Design the fixed track that turns the push of ten radial pistons into torque. The motor is made 3,000 times a year. Angles start at a hollow of the track; sizes are in mm.

- Eight equal lobes. The rollers, 30 x 44, move their axes between radius 111 at the crests and 127 in the hollows.
- Housings clamp the ring from both sides; their joint faces are about 326 across.
- Sixteen M16 screws pass through on a 290 circle, in pairs 5.7° either side of each crest.
- Two 8 mm pins on a 304 circle, at 10° and 190°, set its angle.
- An O-ring presses on each face between track and screws, at radius 150 in the hollows and 132 at the crests.
- The two housings stand 49 apart.
- Each roller pushes with up to 52 kN, and the ring holds 8,960 N m.
- Pistons' side force must stay under 0.7 of their push.

The rollers set the surface: about 1,840 MPa of contact pressure at peak needs hardened bearing steel. I turn the ring from 100Cr6 tube, drill and mill it soft, harden it, and then grind and polish the track.

The slope's shape is the main choice. From each crest the piston speeds up gently over 60% of the slope, then slows down briskly toward the hollow. This gives the crest a broad radius of about 43 mm, where the contact is hardest. The hollow's radius is about 36 mm, still well over the roller's 15. The steepest slope is 32.5°, so the side force is 0.64 of the push.

The ring fills the 49 mm between the housings, which leaves 2.5 mm beyond each end of a roller. Its outside is 326 mm.

The screw holes are 17 mm and lie in the thick places behind the crests. The wall between hole and track is still only 7 mm, which makes it the place to watch.

The part in CadQuery (millimetres):

```python
"""Cam ring."""

from math import cos, radians, sin
import cadquery as cq

EDGE = 1
CAM_R, CAM_T, LOBES = 163, 49, 8
TRACK_R, STROKE = 142, 16
RAMPS = ((0, 1), (0.6, -2), (0.8, -1))  # place on a slope, step in acceleration: flat crests, even flow and torque
SCREW_HOLE = 17
SCREW_CIRCLE = 290
SCREW_SPREAD = 5.7
CAM_PIN_D = 8
CAM_PIN_R = 152
CAM_PIN_ANGLE = 10
ROLLER_D = 30
LOBE = 360 / LOBES


def polar(r, angle):
    return r * cos(radians(angle)), r * sin(radians(angle))


SCREW_XY = [polar(SCREW_CIRCLE / 2, LOBE * (k + 0.5) + side * SCREW_SPREAD) for k in range(LOBES) for side in (-1, 1)]
CAM_PIN_XY = [polar(CAM_PIN_R, CAM_PIN_ANGLE + side) for side in (0, 180)]


def roller_radius(angle):
    """From the shaft's axis to a roller's: from a crest the piston speeds up gently, and slows down briskly in the valley."""
    u = abs(angle % LOBE / (LOBE / 2) - 1)
    lift, full = (sum(step * max(x - start, 0) ** 2 for start, step in RAMPS) for x in (u, 1))
    return TRACK_R - ROLLER_D / 2 - STROKE * (1 - lift / full)


def track_point(angle, reach):
    """Where the roller at that angle touches the cam."""
    before, centre, after = (cq.Vector(*polar(roller_radius(a), a)) for a in (angle - 0.01, angle, angle + 0.01))
    point = centre + (after - before).normalized().cross(cq.Vector(0, 0, 1)) * reach
    return point.x, point.y


def track_arcs(reach=ROLLER_D / 2):
    """The track as arcs through three points, twenty to a lobe."""
    return [[track_point(LOBE * (k + part) / 20, reach) for part in (0, 0.5, 1)] for k in range(20 * LOBES)]


arcs = track_arcs()
track = cq.Workplane("XY").moveTo(*arcs[0][0])
for _, middle, end in arcs:
    track = track.threePointArc(middle, end)
track = track.close().extrude(CAM_T)

cam = (
    cq.Workplane("XY")
    .circle(CAM_R)
    .extrude(CAM_T)
    .edges("%CIRCLE")
    .chamfer(EDGE / 2)
    .cut(track)
    .faces(">Z")
    .workplane(origin=(0, 0, CAM_T))
    .pushPoints(SCREW_XY)
    .hole(SCREW_HOLE)
    .pushPoints(CAM_PIN_XY)
    .hole(CAM_PIN_D)
)

result = cam
```
